- Carries a 460 g battery on its underside and two circuit boards on top, inside a tube of 88 mm bore. The robot works at any angle.
- Datum: the rear cap's inner face and the tube's axis. The tray's upper face lies on the axis; distances run forward from the cap.
- Rear cap: two M3 threads, 33 mm either side and 9 mm above the axis.
- Front: two rubber buffers 3 mm thick sit on the front cap's face, 164 mm away, 34.5 mm either side.
- Boards: four M3 standoffs, 32.5 mm either side, at 94 and 144 mm. A heat pad 72 mm wide joins the lower board to the tray between 74 and 87 mm.
- Battery straps: four M3 threads, 33 mm either side, at 42 and 119 mm. At 119 mm the same screws clamp guide rails under the tray's edges; these slide in the tube, and give it the boards' heat.
- The battery lies between 14 and 149 mm. Leads from ports below the axis must come up to the boards right in front of the rear cap.
- Dry. 4,000 a year.

Everything bolts to one plane, so a flat sheet with two bent tabs does the job. I cut it from 1.9 mm 5052-H32, which takes the 2 mm inside bend. It is 76 mm wide and carries heat sideways to the rails.

The tabs rise at the rear to meet the cap's two threads. They are 8 mm wide, on arms at the tray's sides. Between the arms the sheet stops 34 mm from the cap, which leaves an opening 58 mm wide for the leads.

Alone, the tabs would carry the battery as a cantilever: 4.5 N × 81 mm over two 8 x 1.9 mm sections is 38 MPa. A knock of 5 g would bring that near yield. So the rails have to bear in the tube, and the front edge squeezes the buffers by 0.6 mm.

Eight 4.2 mm holes take self-clinching nuts and standoffs, as the sheet is too thin for good M3 threads.

The part in FreeCAD (millimetres):

```python
"""Tray. Its underside lies at z = 0, so the tube's axis is at z = 1.9. y runs aft from the start of the bends, and the rear cap's inner face is at y = 3.9.
The stations in the constants are the robot's own, which also run aft; there that face is at 250."""

import math
import FreeCAD as App
import Part
from FreeCAD import Vector

SIDES = (1, -1)


def both(*points):
    """Each point, and its twin across the centre plane."""
    return [(side * x, *rest) for x, *rest in points for side in SIDES]


M3_CLEAR = 3.4
HULL_Y = (74, 262)
CAP_PLATE = 12
BUFFER = (8, 6.7, 3)
BUFFER_SQUEEZE = 0.6
TRAY_T, TRAY_BEND_R, TRAY_W, TRAY_Y, TRAY_ARM_W, TRAY_SCREW = 1.9, 2, 76, (HULL_Y[0] + CAP_PLATE + BUFFER[2] - BUFFER_SQUEEZE, 226), 8, (33, 9)
BOARD_Y = 142
BOARD_HOLES = both((32.5, -36), (32.5, 14))
CLINCH_D = 4.2
RAIL_Y = 131
STRAP_SCREW_X = 33
STRAP_STATIONS = (RAIL_Y, 208)


def outline(corners):
    """A flat face through its corners: (x, y), or (x, y, radius) where the corner is rounded."""
    points, spans = [Vector(c[0], c[1], 0) for c in corners], []
    for k, (corner, point) in enumerate(zip(corners, points)):
        back, on = (points[k - 1] - point).normalize(), (points[(k + 1) % len(points)] - point).normalize()
        radius, half = corner[2] if len(corner) > 2 else 0, back.getAngle(on) / 2
        if radius:
            reach = radius / math.tan(half)
            middle = (back + on).normalize() * (radius / math.sin(half) - radius)
            spans.append([point + back * reach, point + middle, point + on * reach])
        else:
            spans.append([point])
    edges = []
    for span, following in zip(spans, spans[1:] + spans[:1]):
        if len(span) == 3:
            edges.append(Part.Arc(*span).toShape())
        if (span[-1] - following[0]).Length > 1e-6:
            edges.append(Part.LineSegment(span[-1], following[0]).toShape())
    return Part.Face(Part.Wire(edges))


def plate(corners, holes, t):
    """A flat outline with (x, y, diameter) holes, t thick."""
    body = outline(corners).extrude(Vector(0, 0, t))
    return body.cut([Part.makeCylinder(d / 2, t + 2, Vector(x, y, -1)) for x, y, d in holes])


def angle_piece(foot, legs, t, radius):
    """Sheet bent once, square: the foot ends at y = 0, where the legs begin."""
    ends = [face for face in foot.Faces if abs(face.CenterOfMass.y) < 1e-6]
    bends = [face.revolve(Vector(0, 0, t + radius), Vector(1, 0, 0), 90) for face in ends]
    # The outer face of the legs
    plane = App.Placement(Vector(0, radius + t, radius + t), App.Rotation(Vector(1, 0, 0), 90))
    raised = [leg.transformed(plane.toMatrix()) for leg in legs]
    return foot.fuse(bends + raised).removeSplitter()


TRAY_BEND_Y = HULL_Y[1] - CAP_PLATE - TRAY_BEND_R - TRAY_T
STRAP_SCREWS = [(side * STRAP_SCREW_X, y) for y in STRAP_STATIONS for side in SIDES]
STANDOFFS = [(x, BOARD_Y + y) for x, y in BOARD_HOLES]


def tray_flats():
    (front, rear), (screw_x, screw_z), arm = TRAY_Y, TRAY_SCREW, TRAY_ARM_W / 2
    half = [(TRAY_W / 2, front, 0.5), (TRAY_W / 2, rear), (screw_x + arm, rear + 6), (screw_x + arm, TRAY_BEND_Y), (screw_x - arm, TRAY_BEND_Y), (screw_x - arm, rear - 10, 4)]
    holes = [(x, y, CLINCH_D) for x, y in STANDOFFS + STRAP_SCREWS]
    foot = plate(half + [(-x, *rest) for x, *rest in reversed(half)], holes, TRAY_T).translated(Vector(0, -TRAY_BEND_Y, 0))
    rise = screw_z - TRAY_BEND_R
    tab = plate([(-arm, 0), (arm, 0), (arm, rise + arm, 3.5), (-arm, rise + arm, 3.5)], [(0, rise, M3_CLEAR)], TRAY_T)
    return foot, [tab.translated(Vector(side * screw_x, 0, 0)) for side in SIDES], TRAY_T, TRAY_BEND_R


result = angle_piece(*tray_flats())
Part.show(result)
```
